The aileron servo in a drone's left wing must come out from below for repair. Design the cover that closes the opening and carries the servo. 300 a year.

Measured from the opening's centre:
- Opening: 62 mm along the span, 60 mm fore and aft, 7 mm corner radii, in a curved lower skin. The cover must lie flush.
- Four M2.5 button screws, 7 mm in from the opening's edges, go into threads 4 mm below the surface, in 8.6 mm wells. A ledge 1.3 mm below the surface reaches 4 mm inside the opening's edges, and 7 mm round each screw.
- Servo: 12 mm thick, lying flat. Its shaft runs along the span, 5 mm ahead of centre and about 9 mm above the outer surface. Two M2 threaded ears, 3 mm thick and level with the shaft, lie 2 mm outboard, 17 mm ahead and 21 mm behind.
- Its arm, 2.5 mm thick, points down 17 mm inboard of centre and swings 25° each way.
- The servo's peak of 1.2 N m acts on a 20 mm arm.
- Outdoors, in rain.

The push rod pulls with 1.2 / 0.02 = 60 N, and the cover has to hold the servo still against it. Putting the servo on the cover means four screws free both, once the push rod is unscrewed.

I print it in PA12. The outside follows the wing's curve and the inside carries posts, in a handed piece needed only 300 times a year. The wall is 1.2 mm, with a 0.3 mm gap round the edge.

Two posts, 7.4 mm across, rise to the servo's ears. The arm stands 19 mm inboard of them, so the pull also twists the servo. Each post takes up to 42 N sideways on at most 8 mm of height, about 10 MPa at its root. Their screws go in from outside, down counterbores, so the servo is mounted before the cover goes on.

The wing thins toward the rear, and at the rear ear its surface lies only 7.6 mm below the shaft's level. A seat 6 mm below that level would leave a counterbore 1.6 mm deep, and the 2 mm head of an M2 cap screw would stand 0.4 mm proud. So both seats lie 5 mm below it, and the rear head sinks 0.6 mm under the surface.

The plain wall would be too weak under the posts. The rod pulls 11 mm below the cover and rocks the servo, with 60 x 11 / 38 = 17 N up on one post and down on the other. Between corner screws 48 mm apart, a 20 mm strip of the 1.2 mm wall takes up to 17 x 48 / 4 = 204 N mm, or 43 MPa, and PA12 breaks at about 48 MPa. So each post has a rib to either side along the span, 2 mm thick and 4 mm high, out to 16 mm from the opening's middle, where it just clears the ledge round the corner screws. That brings the stress at the posts down to about 15 MPa. Where the front rib ends beside the arm's slot, 14 mm of plain wall take 17 / 2 x 8 = 68 N mm, or about 20 MPa.

Each corner has an 8 mm boss, 4 mm deep, that seats on the threads. A 2.2 mm counterbore sinks the screw head below the surface. The arm passes a 22 x 4 mm slot, with 0.75 mm either side of it and room for the full swing.

The model, in build123d:

```python
"""Left servo hatch, in its place on the left outer wing.

The origin is at the leading edge of that wing's root; x runs inboard, y forward and z up.
The opening's centre lies at x = -309, y = -176, and its sides are turned 3.3 degrees, in line with the aileron's hinge.
"""

import functools
import math
from build123d import *

ROOT_CHORD = 295
THICKNESS, CAMBER = 0.13, 0.025  # four-digit section, highest at 40%
SKIN = 1.1
PANEL = 1166
TIP_CHORD = 150
TIP_SWEEP = 60
COVER_WALL = 1.2
COVER_R = 7
COVER_GAP = 0.3
COVER_INSET = 7
COVER_SEAT = 2.2
COVER_BOSS = 4.0
AILERON_X = (294, 854)
AILERON_CHORD = (52, 43)
AILERON_Z = (4, 3.2)
HORN_T = 2
SERVO = (12, 30, 30)
SERVO_ARM_Z = (3, 5.5)
SERVO_EARS = (-12, 26)
LINK = 50
SERVO_DROP = 3  # below the aileron's hinge
AILERON_HATCH = ((18, 45), 62, 60)
SUBTRACT, INTERSECT = Mode.SUBTRACT, Mode.INTERSECT


def peg(d, a, b, mode=Mode.ADD):
    """A cylinder from a to b, on the piece being built."""
    way = Vector(b) - Vector(a)
    add(Solid.make_cylinder(d / 2, way.length, Plane(a, z_dir=way)), mode=mode)


def hole(d, a, b):
    peg(d, a, b, SUBTRACT)


def pad(plane, at, size, r, low, high, mode=Mode.ADD):
    """A rounded rectangle on that plane, raised from low to high, on the piece being built."""
    add(rounded_prism(plane, at, size, r, low, high), mode=mode)


def rounded_prism(plane, at, size, r, low, high):
    outline = Face.make_rect(*size)
    outline = outline.fillet_2d(r, outline.vertices()) if r else outline
    return Solid.extrude(plane.location * Pos(*at, low) * outline, plane.z_dir * (high - low))


def corners(w, h, at=(0, 0)):
    return [(at[0] + i * w / 2, at[1] + j * h / 2) for i in (-1, 1) for j in (-1, 1)]


def point(place, *at):
    return tuple((place * Pos(*at)).position)


def curve(points):
    return Edge.make_spline([Vector(p) for p in points], parameters=list(range(len(points))))


def half_section(plane, points, skirt):
    """A half shell's section: a curve over the parting line (second coordinate 0), closed by a skirt below it."""
    a, b = points[0], points[-1]
    rim = [b, (b[0], -skirt), (a[0], -skirt), a]
    return plane.location * Wire([curve(points), *(Edge.make_line(p, q) for p, q in zip(rim, rim[1:]))])


def foil(nose, chord, thick, depth=0, camber=0, wall=SKIN):
    """Points (y, height) of one side of a four-digit section, so far under its surface. The camber is negative for the lower side."""
    core, points = chord - 2 * wall, []
    for k in range(21):
        u = 1 - math.cos(math.pi * k / 40)
        half = 5 * thick * (0.2969 * math.sqrt(u) - 0.126 * u - 0.3516 * u ** 2 + 0.2843 * u ** 3 - 0.1036 * u ** 4)
        mean = camber * core * (1 - ((u - 0.4) / (0.4 if u < 0.4 else 0.6)) ** 2)
        points.append(Vector(nose - wall - core * u, half + mean + 0.5 * u))
    normals = [Vector(1, 0), *(Vector((b - a).Y, -(b - a).X).normalized() for a, b in zip(points, points[2:])), Vector(-1, 1)]
    return [((p + n * (wall - depth)).X, (p + n * (wall - depth)).Y) for p, n in zip(points, normals)]


def wing_foil(x, side, depth=0):
    """The wing's upper (1) or lower (-1) side, so far out from an outer wing's root."""
    chord = ROOT_CHORD + (TIP_CHORD - ROOT_CHORD) * x / PANEL
    return foil(-TIP_SWEEP * x / PANEL, chord, THICKNESS * (chord - 2 * SKIN), depth, side * CAMBER)


def skirt(depth):
    return 3 + depth


def lofted(sections, ruled=False):
    return Solid.make_loft(sections, ruled)


def surface_at(body, plane, at):
    """How high the body's surface stands over this place on the plane."""
    hits = body.find_intersection_points(Axis(plane.from_local_coords((*at, 0)), plane.z_dir))
    return max(plane.to_local_coords(p).Z for p, _ in hits)


def cover_screws(hatch):
    at, w, h = hatch
    return corners(w - 2 * COVER_INSET, h - 2 * COVER_INSET, at)


def cover_seats(body, plane, hatch, below):
    """The places of a cover's four screws, so far below its surface."""
    return [plane.location * Pos(*at, surface_at(body(0), plane, at) - below) for at in cover_screws(hatch)]


def cover(body, plane, hatch):
    """A flush cover, with a counterbored boss at each corner; body(depth) is the shell that it closes."""
    at, w, h = hatch
    with BuildPart() as piece:
        pad(plane, at, (w - 2 * COVER_GAP, h - 2 * COVER_GAP), COVER_R - COVER_GAP, 0.5, 60)
        add(body(0), mode=INTERSECT)
        add(body(COVER_WALL), mode=SUBTRACT)
        for seat in cover_seats(body, plane, hatch, 0):
            add((seat * Pos(0, 0, -COVER_BOSS) * Solid.make_cylinder(4, 10)).intersect(body(COVER_WALL / 2)))
            hole(5.2, point(seat, 0, 0, -COVER_SEAT), point(seat, 0, 0, 5))
            hole(2.9, point(seat, 0, 0, -10), point(seat, 0, 0, 0))
    return piece.part


def spanwise(x, side):
    return Plane((x, 0, 0), (0, 1, 0), (side, 0, 0))


def hinge_point(end):
    return Vector(AILERON_X[end], wing_foil(AILERON_X[end], 1)[-1][0] + AILERON_CHORD[end], AILERON_Z[end])


HINGE_LINE = hinge_point(1) - hinge_point(0)
HINGE_FRAME = Plane(hinge_point(0), HINGE_LINE, HINGE_LINE.cross(Vector(0, 1, 0))).location
HINGE_PLAN = Location((hinge_point(0).X, hinge_point(0).Y, 0), (0, 0, math.degrees(math.atan2(HINGE_LINE.Y, HINGE_LINE.X))))
UNDERSIDE = Plane(HINGE_PLAN * Rot(0, 180, 0) * Pos(-2 * AILERON_HATCH[0][0], 0, 0))


@functools.cache
def panel_shape(side, depth=0, past=0):
    return lofted([half_section(spanwise(x, side), wing_foil(x, side, depth), skirt(depth)) for x in (-past - depth, PANEL + past + depth)], True)


def lower_panel(depth):
    return panel_shape(-1, depth)


AILERON_SERVO = HINGE_FRAME * Plane((HORN_T + SERVO_ARM_Z[0], LINK, -SERVO_DROP), (0, 0, -1), (-1, 0, 0)).location
EAR_Z, EAR_T, SERVO_SCREW = -SERVO[2] / 2, 3, 5  # middle and thickness of the servo's ears; its screws' seats
POST_RIB = (32, 2, 4)  # length along the span, thickness and height of the rib through each post


def servo_hatch(body, plane, hatch, servos):
    """A cover that carries servos on posts, with a slot for each one's arm."""
    with BuildPart() as piece:
        add(cover(body, plane, hatch))
        for servo in servos:
            for y in SERVO_EARS:
                add((servo * Solid.make_cylinder(3.7, 20, Plane((EAR_T / 2, y, EAR_Z), z_dir=(1, 0, 0)))).intersect(body(COVER_WALL / 2)))
                ear = plane.to_local_coords(Vector(point(servo, 0, y, EAR_Z)))
                rib = rounded_prism(plane, (hatch[0][0], ear.Y), POST_RIB[:2], 0, 0.5, 60)
                add(rib.intersect(body(COVER_WALL / 2)).solid().cut(Pos(plane.z_dir * -POST_RIB[2]) * body(COVER_WALL)))
                hole(2.4, point(servo, 0, y, EAR_Z), point(servo, 20, y, EAR_Z))
                hole(4.4, point(servo, SERVO_SCREW, y, EAR_Z), point(servo, 20, y, EAR_Z))
            add(servo * rounded_prism(Plane.YZ, (0, sum(SERVO_ARM_Z) / 2), (22, 4), 1.5, 0, 20), mode=SUBTRACT)
    return piece.part


def make_right_servo_hatch():
    return servo_hatch(lower_panel, UNDERSIDE, AILERON_HATCH, [AILERON_SERVO])


piece = make_right_servo_hatch()

with BuildPart() as twin:
    add(piece.mirror(Plane.YZ))

result = twin.part
```
